Two small ball bearings on an encoder's spindle need a fixed distance between their inner rings, so that the second can be pressed on until it stops.

- Spindle: 10 mm.
- Inner rings: 12.9 mm outside, with faces 2.2 mm apart.
- A snap ring with a 16.1 mm opening and a wave washer with a 15.8 mm opening sit between the outer rings. They stand still while the spacer turns, at up to 5,000 rpm.
- The spacer must not touch the bearings' seals, the snap ring or the wave washer.
- The encoder is dry inside, at about 105 °C, and no rust or loose particles may reach its glass disc.
- 30,000 a year.

It is a short ring whose two faces must be parallel, or the bearings would be tilted as they are pressed home. Boring it in tube and parting it off suits that, and tumbling takes the burrs that could end up on the disc. Stainless 303 cuts cleanly and does not rust.

The length is 2.2 mm. The bore of 10.1 mm slides over the spindle without a press fit, so the ring rests against the bearing by its face alone. The outside is 12.5 mm, which keeps it 0.2 mm within the inner rings' edge, away from the seals, and 1.8 mm from the snap ring and 1.65 mm from the wave washer. About 34 mm² of its face still bears on the inner ring to take the pressing force.

CAD program (CadQuery, mm):

```python
"""Encoder spacer."""

import cadquery as cq

FRONT_LEN = 22
HOUSING_LEN = 40.5
COVER_LEN = 29.5
SHEET, SHEETS = 0.5, 76  # thickness and number of the motor's core sheets; they only place the encoder along the motor
STACK = SHEET * SHEETS
GASKET = 0.5
Z_STACK = -FRONT_LEN
Z_HOUSING = Z_STACK - STACK
Z_COVER = Z_HOUSING - HOUSING_LEN - GASKET
Z_BACK = Z_COVER - COVER_LEN
ENCODER_BEARING = (10, 19, 5, 12.9)
BASE_RING_Z = -7
ENCODER_WAVE = 1.2
ENCODER_SPACER = (10.1, 12.5)
Z_ENCODER_BEARINGS = (Z_BACK + BASE_RING_Z + 0.5 + ENCODER_WAVE, Z_BACK + BASE_RING_Z - 0.5 - ENCODER_BEARING[2])
ENCODER_SPACER_LEN = Z_ENCODER_BEARINGS[0] - Z_ENCODER_BEARINGS[1] - ENCODER_BEARING[2]


inner, outer = (d / 2 for d in ENCODER_SPACER)
spacer = cq.Workplane("XY").circle(outer).circle(inner).extrude(ENCODER_SPACER_LEN)

result = spacer
```
